Carries spray liquid from a swivel to a nozzle tip, at 120 bar and 2.5 L/min. Measured from the swivel's axis, the port is an M10 × 1 thread in a flat face 18 mm out, sealed by a copper ring 14 mm across and 1 mm thick. The port's first 0.6 mm are bored out to 10.5 mm, and it opens onto the swivel's fixed spindle, 16 mm across, which the lance must not touch as it swings. At the far end the tip sits on a flat copper ring, 10 mm across with a 6.2 mm hole, and is clamped by an M12 × 1 cap nut. A body cover lies 31.5 mm from the axis, and the tip's seat must stand at least 30 mm above it even when leaned 55 degrees. Branches may push the tip with 60 N, about 100 mm from the port face. Pesticide wets it inside and out; 1,200 a year.

Pesticide and pressure call for a solid stainless part, and both ends are round and threaded. I turn it from 19 mm hexagon bar in 303, which machines well; 6 mm of the hexagon remains at the foot for a spanner. The stud is 10.5 mm long and ends 19 − 10.5 = 8.5 mm from the axis, only 0.5 mm clear of the spindle. Its thread needs no undercut, as the copper ring and the port's bored mouth leave 1.6 mm for the run-out.

The length over the port ring is 94 mm. Leaned 55 degrees, the seat then stands 113 × cos 55° − 31.5 = 33 mm above the cover.

A 6 mm bore keeps the flow at 1.5 m/s. The weakest section is the M10 thread's root, 8.8 mm across. There 120 bar gives about 33 MPa at the bore, and the branch load 6,000 / 52 = 115 MPa in bending. The stem tapers from 16 to 14 mm, and its end is turned down to 12 mm for the cap nut's thread.

The part in build123d (millimetres):

```python
"""Lance. z runs toward the tip from the face on the port's copper ring, 19 mm from the swivel's axis."""

from build123d import *

DOWN = (0, 0, -1)
LANCE_L, LANCE_D, LANCE_HEX, LANCE_BORE, LANCE_THREAD, LANCE_STUD = 94, 16, 19, 6, 10, 10.5
CAP_THREAD = 12
CAP_THREAD_L = 9


def facing(point, way, x_dir=None):
    """A place at point, with its z along way."""
    return Plane(origin=point, z_dir=way, x_dir=x_dir).location


def outline(points, plane=Plane.XY):
    """A face through (u, v) or (u, v, corner radius)."""
    if sum(a[0] * b[1] - a[1] * b[0] for a, b in zip(points, points[1:] + points[:1])) < 0:
        points = points[::-1]
    with BuildSketch(plane) as sketch:
        Polygon(*[p[:2] for p in points], align=None)
        for u, v, *r in points:
            if r and r[0]:
                fillet(sketch.vertices().sort_by_distance((u, v, 0))[0], r[0])
    return sketch.sketch


def boss(points, way, d, length, mode=Mode.ADD):
    with Locations(*[facing(p, way) for p in points]):
        Cylinder(d / 2, length, align=(Align.CENTER, Align.CENTER, Align.MIN), mode=mode)


def drill(points, way, d, depth):
    boss(points, way, d, depth, Mode.SUBTRACT)


def hexagon(flats, z0, z1, mode=Mode.ADD):
    with BuildSketch(Plane.XY.offset(z0)) as sketch:
        RegularPolygon(flats / 2, 6, major_radius=False)
    extrude(sketch.sketch, z1 - z0, mode=mode)


def turned(profile, mode=Mode.ADD):
    """Revolves (radius, z) about z."""
    revolve(outline(profile, Plane.XZ), Axis.Z, mode=mode)


LANCE_FOOT = [(LANCE_THREAD / 2 - 0.6, -LANCE_STUD), (LANCE_THREAD / 2, 0.6 - LANCE_STUD), (LANCE_THREAD / 2, 0)]
LANCE_HEX_L = 6
LANCE_NECK = LANCE_L - CAP_THREAD_L
LANCE_STEM = [(LANCE_HEX / 2 - 0.5, LANCE_HEX_L), (LANCE_D / 2, 10), (LANCE_D / 2 - 1, LANCE_NECK), (CAP_THREAD / 2, LANCE_NECK), (CAP_THREAD / 2, LANCE_L - 0.6), (CAP_THREAD / 2 - 0.6, LANCE_L)]

with BuildPart() as lance:
    turned([(0, -LANCE_STUD), *LANCE_FOOT, (LANCE_STEM[0][0], 0), *LANCE_STEM, (0, LANCE_L)])
    hexagon(LANCE_HEX, 0, LANCE_HEX_L)
    drill([(0, 0, LANCE_L)], DOWN, LANCE_BORE, LANCE_L + LANCE_STUD)

result = lance.part
```
